The bracket carries a weighing module on a carriage that runs below the weighing chamber.

- Datum: the front face of the carriage's saddle, at its centre. The saddle is 260 mm wide and 130 mm high, with four M8 threads 90 mm square.
- The scale's base lies 175 mm above the centre, its axis 121 mm behind the face. Three M5 threads in its underside sit at (-60, -60), (60, -60) and (0, 60) mm from that axis. A round shield 224 mm across, of 1.5 mm sheet, surrounds it and is welded to the bracket.
- The bracket rises through a slot that runs from 11 mm in front of the saddle's face to 4 mm behind it, where the arms under the drip trays end.
- Tools must reach roller nuts at (±85, -42) mm, and belt screws at 45 and 85 mm, heights ±20.5 mm, which shift by 14 mm.
- Scale, pan and full pot weigh 8.6 kg, of which 3.5 kg is poured in. The scale may tilt by 1 mrad during a pour.
- Spills inside the shield must drain.
- Six a year.

Tilt matters more than strength here. I fold the bracket from one 6 mm sheet of 304 stainless steel, as wide as the saddle: a web on the saddle's front face, and a platform that reaches back over it. One bend of 12 mm inside radius, twice the thickness, joins them without a weld that could pull the platform out of level. The shield's weld could still do so: it is laid in short runs spread round the ring, and the platform's level is checked before the scale goes on.

Pouring 3.5 kg adds 34 N at 124 mm from the web's middle, or 4.3 N m. Over the 112 mm of web above the upper screws that turns the platform by about 0.5 mrad; the bend and the platform's own bending add about 0.3 mrad at the scale's axis. The full 84 N stresses the bend by only about 7 MPa.

The web is 6 mm thick and stays within the slot. It has 26 mm holes for a socket on the roller nuts and slots for a key on the belt screws. A 12 mm hole 95 mm behind the scale's axis lets spills out of the shield.

The part in FreeCAD (millimetres):

```python
"""Scale bracket. Upside down, with y toward the front: the platform's upper face lies on z = 0, and the centre of the saddle's face is at (0, 12, 175)."""

import math

import FreeCAD as App
import Part
from FreeCAD import Vector

DEPTH = 560
NOZZLE_Y = DEPTH / 2
AXIS_Y = 220
AXES = {"scale": Vector(3778, AXIS_Y, 720)}
ROLLER_X = 85
ROLLER_Z = 41.65
NUT_POCKET = 26
SADDLE_L = 260
SADDLE_H = 130
SADDLE_FACE = -61
SADDLE_SCREW = 45
CLAMP_X = 65
CLAMP_SCREW = (20, 20.5)
TENSION_TRAVEL = 14
FACE_Y = AXIS_Y + SADDLE_FACE
MAST_T = 6
PLATFORM_Z, PLATFORM_L, PLATFORM_R, SPILL_D, SPILL_Y = 895, 230, 12, 12, 95
SCALE_FEET = [(-60, -60), (60, -60), (0, 60)]
CLEAR = {5: 5.5, 6: 6.6, 8: 9}
Y = Vector(0, 1, 0)
Z = Vector(0, 0, 1)


def rods(d, starts, length, way=Z):
    return [Part.makeCylinder(d / 2, length, Vector(*start), way) for start in starts]


def flange(start, end, height, t, r):
    """Folds a flange up from the edge of a sheet that lies on z = 0, to the left of start -> end."""
    start, end = Vector(*start), Vector(*end)
    out = (end - start).cross(Z)
    out.normalize()

    def point(u, v):
        return end + out * u + Z * v

    def bend(radius):
        k = radius * math.sqrt(0.5)
        return Part.Arc(point(0, r + t - radius), point(k, r + t - k), point(radius, r + t)).toShape()

    section = Part.Wire([
        bend(r + t),
        Part.LineSegment(point(r + t, r + t), point(r + t, height)).toShape(),
        Part.LineSegment(point(r + t, height), point(r, height)).toShape(),
        Part.LineSegment(point(r, height), point(r, r + t)).toShape(),
        bend(r),
        Part.LineSegment(point(0, t), point(0, 0)).toShape(),
    ])
    return Part.Face(section).extrude(start - end)


def slot(x, y, z, travel, d, depth):
    a, r = travel / 2, d / 2
    outline = Part.Wire([
        Part.LineSegment(Vector(x - a, y, z - r), Vector(x + a, y, z - r)).toShape(),
        Part.Arc(Vector(x + a, y, z - r), Vector(x + a + r, y, z), Vector(x + a, y, z + r)).toShape(),
        Part.LineSegment(Vector(x + a, y, z + r), Vector(x - a, y, z + r)).toShape(),
        Part.Arc(Vector(x - a, y, z + r), Vector(x - a - r, y, z), Vector(x - a, y, z - r)).toShape(),
    ])
    return Part.Face(outline).extrude(Y * depth)


def corners(x, y):
    return [(i * x, j * y) for i in (-1, 1) for j in (-1, 1)]


SLIDING_CLAMP = [(CLAMP_X + x, z) for x, z in corners(*CLAMP_SCREW)]
PLATFORM_Y = FACE_Y + PLATFORM_R
PLATFORM_MIDDLE = PLATFORM_Y - NOZZLE_Y

drop = PLATFORM_Z - AXES["scale"].z
bracket = Part.makeBox(SADDLE_L, PLATFORM_L, MAST_T, Vector(-SADDLE_L / 2, -PLATFORM_L, 0))
bracket = bracket.fuse(
    flange((SADDLE_L / 2, 0, 0), (-SADDLE_L / 2, 0, 0), drop + SADDLE_H / 2, MAST_T, PLATFORM_R)
).removeSplitter()

holes = rods(CLEAR[8], [(x, PLATFORM_R, drop + z) for x, z in corners(SADDLE_SCREW, SADDLE_SCREW)], MAST_T, Y)
holes += rods(CLEAR[5], [(x, PLATFORM_MIDDLE - y, 0) for x, y in SCALE_FEET], MAST_T)
holes += rods(NUT_POCKET, [(side * ROLLER_X, PLATFORM_R, drop + ROLLER_Z) for side in (-1, 1)], MAST_T, Y)
holes += rods(SPILL_D, [(0, PLATFORM_MIDDLE - SPILL_Y, 0)], MAST_T)  # lets a spill out of the draught shield
holes += [slot(x, PLATFORM_R, drop + z, TENSION_TRAVEL, CLEAR[6], MAST_T) for x, z in SLIDING_CLAMP]

result = bracket.cut(holes)
Part.show(result)
```
